At the rear of a robot's forearm, this case carries two motors and encloses a belt drive. Levels run rearwards from its joint face; positions (sideways, up) count from the forearm's axis.
- Joint: M5 screws at radius 83.5 (−50°, −10°, 30°, 150°, 190°, 230°) and at (±41, 96); 5 mm dowels at radius 83.5, 10° and 170°.
- Motors: 60 square, 1.7 kg, pilot 50, M5 on a 70 circle. One sits on the axis, its flange at level 82.
- The other, 88.6 higher, hangs on a plate at level 36 that slides ±2, held by M6 screws at (±41, 64.6).
- The belt, at levels 5 to 15, joins pulleys on both axes and must be felt without dismantling.
- A coupling, 28 across, fills levels 28 to 67; its set screw, at 56, needs a key from one side.
- A cover's M4 screws: level 40, (±69, ±18).
- Dust; 100 a year.

All the hollows open towards the joint face, so one sand core can form them. A356 keeps the weight at the elbow down.

The body is a rounded box, radius 90 round the lower pulley and 46 round the upper, with a rim about 15 thick that holds screws and dowels. Behind the belt, 10 mm of wall carries the sliding plate.

A tower of 70 × 82 stands over the coupling and brings the first motor's face to level 82. Its sides are about 8 thick, and a hole of 8 lets the key reach the set screw.

Both motor faces are milled parallel to the joint. A hole of 22 in the top, over the upper pulley, lets a hook hold the belt up while the upper motor goes in, and can be capped.

The belt's tension can't be felt through that hole: it reaches 11 to either side, over belt that lies on the pulley's teeth, while the free runs are lower down and 16 to 20 out. So a second hole of 22, capped as well, is milled in the side opposite the key's hole, at level 14 and 62 up. There a finger or a rod meets a free run, 50 in. The wall slants, so the hole is whole all round for only 5 of its depth, which takes a cap 4 thick. The nearest joint screw's hole is 6 away, and the second hole ends at level 25, 1 short of the wall that holds the sliding plate's M6 screws.

The part in CadQuery (millimetres):

```python
"""Belt case.

x runs rearwards, y sideways and z up. The joint face (level 0) lies at x = 124, the forearm's axis at y = 0, z = 120.
"""

import math
import cadquery as cq

PITCH = {4: 0.7, 5: 0.8, 6: 1}
STOCK, DRAFT, LEAD = 3, 1.5, 0.5  # machining stock and draft of castings; lead-in chamfer
DRILL_POINT = 140


def polar(r, angle, about=(0, 0)):
    return about[0] + r * math.cos(math.radians(angle)), about[1] + r * math.sin(math.radians(angle))


def circle_of(pcd, count, first=0, about=(0, 0)):
    return [polar(pcd / 2, first + 360 * k / count, about) for k in range(count)]


def grid(us, vs):
    return [(u, v) for u in us for v in vs]


def shrunk(circles, by):
    return [(u, v, r - by) for u, v, r in circles]


def oblong(u0, v0, u1, v1, r):
    """The corner circles of a rounded rectangle."""
    return [(u0 + r, v0 + r, r), (u1 - r, v0 + r, r), (u1 - r, v1 - r, r), (u0 + r, v1 - r, r)]


FOREARM_RISE = 120
FOREARM_AXIS = (0, FOREARM_RISE)  # y, z
ROLL_MOTOR = (0, FOREARM_RISE + 90)
BELT_CENTRES = 88.6
BEND_MOTOR = (0, FOREARM_RISE + BELT_CENTRES)
CASE_PLAN = [(*FOREARM_AXIS, 90), (*ROLL_MOTOR, 46)]
CASE_SCREWS = [polar(83.5, a, FOREARM_AXIS) for a in (-50, -10, 30, 150, 190, 230)] + [(y, ROLL_MOTOR[1] + 6) for y in (-41, 41)]
CASE_DOWELS = [polar(83.5, a, FOREARM_AXIS) for a in (10, 170)]
CASE_DOWEL = 5
GEARMOTOR_PILOT = 50
GEARMOTOR_PCD = 70
BELT_CASE_X, BELT_CASE_SCREW_FACE, MOTOR_PLATE_X, MOTOR_COVER_X, TURN_MOTOR_X = 124, 154, 160, 164, 206
TOWER_W = 70
TOWER_H = 82
COUPLING_SCREW_X = 180
TENSION_SCREWS = grid((-41, 41), [BEND_MOTOR[1] - 24])
MOTOR_COVER_SCREWS = grid((-69, 69), (FOREARM_RISE - 18, FOREARM_RISE + 18))
BELT_WINDOW, BELT_CASE_TOP = (138, 22), ROLL_MOTOR[1] + CASE_PLAN[1][2]  # over the upper pulley; the belt is held up through it: x, diameter


def level(x):
    """The workplane at this x, drawn in y and z."""
    return cq.Workplane("YZ", origin=(x, 0, 0))


def hull(work, circles):
    """The outline that a band takes round circles (u, v, radius), given anticlockwise."""
    if len(circles) == 1:
        u, v, r = circles[0]
        return work.moveTo(u, v).circle(r)
    pairs = list(zip(circles, circles[1:] + circles[:1]))
    normals = [math.degrees(math.atan2(b[1] - a[1], b[0] - a[0]) - math.acos((a[2] - b[2]) / math.dist(a[:2], b[:2]))) for a, b in pairs]
    work = work.moveTo(*polar(circles[0][2], normals[0], circles[0]))
    for (a, b), n, following in zip(pairs, normals, normals[1:] + normals[:1]):
        turn = (following - n) % 360
        work = work.lineTo(*polar(b[2], n, b)).threePointArc(polar(b[2], n + turn / 2, b), polar(b[2], n + turn, b))
    return work.close()


def from_belt_joint(circles, x, edge=0):
    """A cast pad or pocket that stands on the joint and narrows by its draft, with a rounded far edge."""
    start = BELT_CASE_X - STOCK
    near = hull(level(start), circles).val()
    far = hull(level(x), shrunk(circles, (x - start) * math.tan(math.radians(DRAFT)))).val()
    solid = cq.Workplane(obj=cq.Solid.makeLoft([near, far], True))
    return solid.faces(">X").edges().fillet(edge) if edge else solid


def bores(x, spots, d, depth):
    return level(x).pushPoints(spots).circle(d / 2).extrude(depth)


def tapped(x, spots, d, depth):
    """Threaded holes that go in from the rear, each with its drill's deeper end."""
    r = round(d - PITCH[d] + 0.01, 1) / 2
    end = depth + 3 * PITCH[d]
    tip = end + r / math.tan(math.radians(DRILL_POINT / 2))
    tool = (
        cq.Workplane("XZ")
        .polyline([(0, 0), (d / 2, 0), (d / 2, -depth), (r, -depth), (r, -end), (0, -tip)])
        .close()
        .revolve(360, (0, 0), (0, 1))
        .val()
    )
    return level(x).pushPoints(spots).eachpoint(lambda place: tool.moved(place), True)


# casting
tower = oblong(-TOWER_W / 2, FOREARM_RISE - TOWER_H / 2, TOWER_W / 2, FOREARM_RISE + TOWER_H / 2, 8)
case = (
    from_belt_joint(CASE_PLAN, MOTOR_COVER_X, 8)
    .union(from_belt_joint(tower, TURN_MOTOR_X))
    .cut(from_belt_joint([(*FOREARM_AXIS, 75), (*BEND_MOTOR, 29)], MOTOR_PLATE_X - 10, 4))
    .cut(from_belt_joint([(*FOREARM_AXIS, 27)], TURN_MOTOR_X - 14, 4))
)

# joint face and motor plate face
case = case.cut(
    cq.Workplane("XY").box(STOCK + 1, 190, 237, centered=False).translate((BELT_CASE_X - STOCK - 1, -95, 25))
).cut(
    cq.Workplane("XY").box(5, 190, 93, centered=False).translate((MOTOR_PLATE_X, -95, BEND_MOTOR[1] - 38))
)

# turn motor pilot
case = (
    case.cut(bores(TURN_MOTOR_X, [FOREARM_AXIS], GEARMOTOR_PILOT, -18))
    .faces(">X")
    .edges(cq.selectors.RadiusNthSelector(-1))
    .chamfer(LEAD)
)

# dowels, screws and screw heads
case = (
    case.cut(bores(BELT_CASE_X, CASE_DOWELS, CASE_DOWEL, 42))
    .cut(bores(BELT_CASE_X, CASE_SCREWS, 5.5, BELT_CASE_SCREW_FACE - BELT_CASE_X + 1))
    .cut(bores(BELT_CASE_SCREW_FACE, CASE_SCREWS, 16, 12))
)

# turn motor screws, pulley's way, tension screws and cover screws
case = (
    case.cut(tapped(TURN_MOTOR_X, circle_of(GEARMOTOR_PCD, 4, 45, FOREARM_AXIS), 5, 11))
    .cut(bores(MOTOR_PLATE_X, [BEND_MOTOR], 44, -12))
    .cut(tapped(MOTOR_PLATE_X, TENSION_SCREWS, 6, 13))
    .cut(tapped(MOTOR_COVER_X, MOTOR_COVER_SCREWS, 4, 10))
)

# key's way
case = case.cut(
    cq.Workplane("XZ", origin=(COUPLING_SCREW_X, TOWER_W / 2, FOREARM_RISE)).circle(8 / 2).extrude(12)
)

# belt window
case = case.cut(
    cq.Workplane("XY", origin=(BELT_WINDOW[0], 0, BELT_CASE_TOP)).circle(BELT_WINDOW[1] / 2).extrude(-24)
)

# tension window: a free run of the belt is felt through it
case = case.cut(
    cq.Workplane("XZ", origin=(BELT_WINDOW[0], -CASE_PLAN[0][2], FOREARM_RISE + 62)).circle(BELT_WINDOW[1] / 2).extrude(-50)
)

result = case
```
